This wheel supports the outer half of a swinging track on a disposal robot and idles on an aluminium hub. Taking the outer face of the track's middle frame as zero, the hub is 61.95 mm across, runs from 1 to 12 mm and has three M3 threads on a 55 mm circle in its outer face; a cap 63.4 mm across, with a 46.9 mm spigot 6 mm long, is clamped on by the same screws. The track runs on 180 mm, its guide rib reaches 0.5 mm, its outer edge lies at 21 mm, and its lugs of 10 mm, 19 to a turn of the wheel, are centred on a 185 mm circle. It may carry 360 N in mud and water; make 240 a year.

Rubber, grit and water on one side and a slow idling load on the other suit acetal. The wheel is turned, then pocketed and slotted; a mould wouldn't pay at 240 a year.

A solid disc would be needlessly heavy. I leave a 2.5 mm web on the frame's side and 19 ribs, 4 mm wide, on the outer side. Each rib stands behind a lug slot, where the rim is thinnest: 6.5 mm instead of 10. The ribs' outer edges are dished, 7 mm deeper near the rim than near the hub. Corners between them have a 3.2 mm radius for the cutter.

The 62 mm bore slips over the hub. A 6 mm lip with a 47 mm hole lies on the hub's face, so the cap's three screws clamp the wheel between cap and hub. The wheel is 20 mm wide and ends flush with the track.

The part in build123d (millimetres):

```python
"""Ribbed wheel. z runs outward along the axle; the frame's outer face, the brief's zero, is at z = 222."""

import math
from build123d import *

WHEEL_SLOTS = 19
WHEEL_D = 180
SLOT_D = 12
LUG_OFF = 2.5
RIBS, RIB_W, RIM_BORE, HUB_D, WHEEL_DISH = 19, 4, 160, 64, [(86, 242), (147, 235)]
CLEAR = {2: 2.4, 2.5: 2.9, 3: 3.4, 4: 4.5, 5: 5.5, 6: 6.6, 8: 9}
HEAD = {2: 3.8, 2.5: 4.5, 3: 5.5, 4: 7, 5: 8.5, 6: 10, 8: 13}


def sin(a):
    return math.sin(math.radians(a))


def cos(a):
    return math.cos(math.radians(a))


def ring_of(d, count, start=0, at=(0, 0)):
    return [(at[0] + d / 2 * cos(start + 360 * k / count), at[1] + d / 2 * sin(start + 360 * k / count)) for k in range(count)]


def both(v, about=0):
    return (about - v, about + v)


MIDDLE = [(0, 0)]
CAP_SCREWS = ring_of(55, 3)


def unit(way):
    return Vector(*[float(way[0] + "1") * (way[1] == a) for a in "XYZ"])


def spot(axis, level, p):
    return Vector(*{"X": (level, *p), "Y": (p[0], level, p[1]), "Z": (*p, level)}[axis[-1]])


def rect(us, vs, r=0):
    with BuildSketch() as s:
        with Locations((sum(us) / 2, sum(vs) / 2)):
            size = abs(us[1] - us[0]), abs(vs[1] - vs[0])
            RectangleRounded(*size, r) if r else Rectangle(*size)
    return s.sketch


def discs(d, places=MIDDLE):
    with BuildSketch() as s:
        with Locations(*places):
            Circle(d / 2)
    return s.sketch


def outline(points):
    """A polygon; a third number rounds that corner."""
    if sum(a[0] * b[1] - a[1] * b[0] for a, b in zip(points, points[1:] + points[:1])) < 0:
        points = points[::-1]
    with BuildSketch() as s:
        Polygon(*[p[:2] for p in points], align=None)
        for p in points:
            if len(p) > 2:
                fillet(s.vertices().sort_by_distance((*p[:2], 0))[0], p[2])
    return s.sketch


def pad(axis, span, sketch, mode=Mode.ADD):
    plane = {"X": Plane.YZ, "Y": Plane.XZ, "Z": Plane.XY}[axis]
    extrude(Pos(spot(axis, span[0], (0, 0))) * plane.location * sketch, span[1] - span[0], dir=unit("+" + axis), mode=mode)


def pocket(axis, span, sketch):
    pad(axis, span, sketch, Mode.SUBTRACT)


def turned(profile):
    """A solid about Z through (diameter, z) corners; a third number chamfers that corner."""
    corners, flat = [], [Vector(p[0] / 2, 0, p[1]) for p in profile]
    for k, p in enumerate(profile):
        sides = flat[k - 1], flat[(k + 1) % len(flat)]
        corners += [flat[k] + (q - flat[k]).normalized() * p[2] for q in sides] if len(p) > 2 else [flat[k]]
    return Solid.revolve(Face(Wire.make_polygon(corners)), 360, Axis.Z)


def spin(profile, way="+Z", at=(0, 0), mode=Mode.ADD):
    """Revolves the profile about an axis through "at"; its z is the coordinate along that axis."""
    add(Plane(spot(way, 0, at), z_dir=unit(way)).location * turned(profile), mode=mode)


def sink(way, level, places, steps):
    """Holes that go in along "way" from "level", through (diameter, depth) corners."""
    tool = turned([(0, 0), *steps, *([(0, steps[-1][1])] if steps[-1][0] else [])])
    add([Plane(spot(way, level, p), z_dir=unit(way)).location * tool for p in places], mode=Mode.SUBTRACT)


def clear(way, level, places, m, depth, head=0):
    """Clearance holes for M screws; head: the depth of a counterbore, or "sunk" for a countersink."""
    d, wide = CLEAR[m], max(HEAD[m] + 1, 5)
    mouth = [(2.24 * m, 0), (d, (2.24 * m - d) / 2)] if head == "sunk" else [(wide, 0), (wide, head), (d, head)] if head else [(d, 0)]
    sink(way, level, places, [*mouth, (d, depth)])


def lug_slots(d, count, span):
    pocket("Z", span, discs(SLOT_D, ring_of(d + 2 * LUG_OFF, count)))


reach = RIM_BORE / 2
with BuildSketch() as bay:
    add(outline([(0, 0), *ring_of(WHEEL_D, 1, 0), *ring_of(WHEEL_D, 1, 360 / RIBS)]) & discs(RIM_BORE) - discs(HUB_D + 2))
    for k in (0, 1):
        add(Rot(0, 0, k * 360 / RIBS) * rect((0, reach + 5), both(RIB_W / 2)), mode=Mode.SUBTRACT)
    fillet(bay.vertices(), 3.2)
with BuildPart() as wheel:
    spin([(62, 223, 0.5), (WHEEL_D, 223, 0.5), (WHEEL_D, 243, 1), (RIM_BORE, 243, 1), (RIM_BORE, WHEEL_DISH[1][1]), *WHEEL_DISH[::-1], (HUB_D, 242), (HUB_D, 240), (47, 240, 0.5), (47, 234), (62, 234)])
    pocket("Z", (225.5, 243), Sketch() + [Rot(0, 0, k * 360 / RIBS) * bay.sketch for k in range(RIBS)])
    lug_slots(WHEEL_D, WHEEL_SLOTS, (223, 243))
    clear("-Z", 240, CAP_SCREWS, 3, 6)

result = wheel.part
```
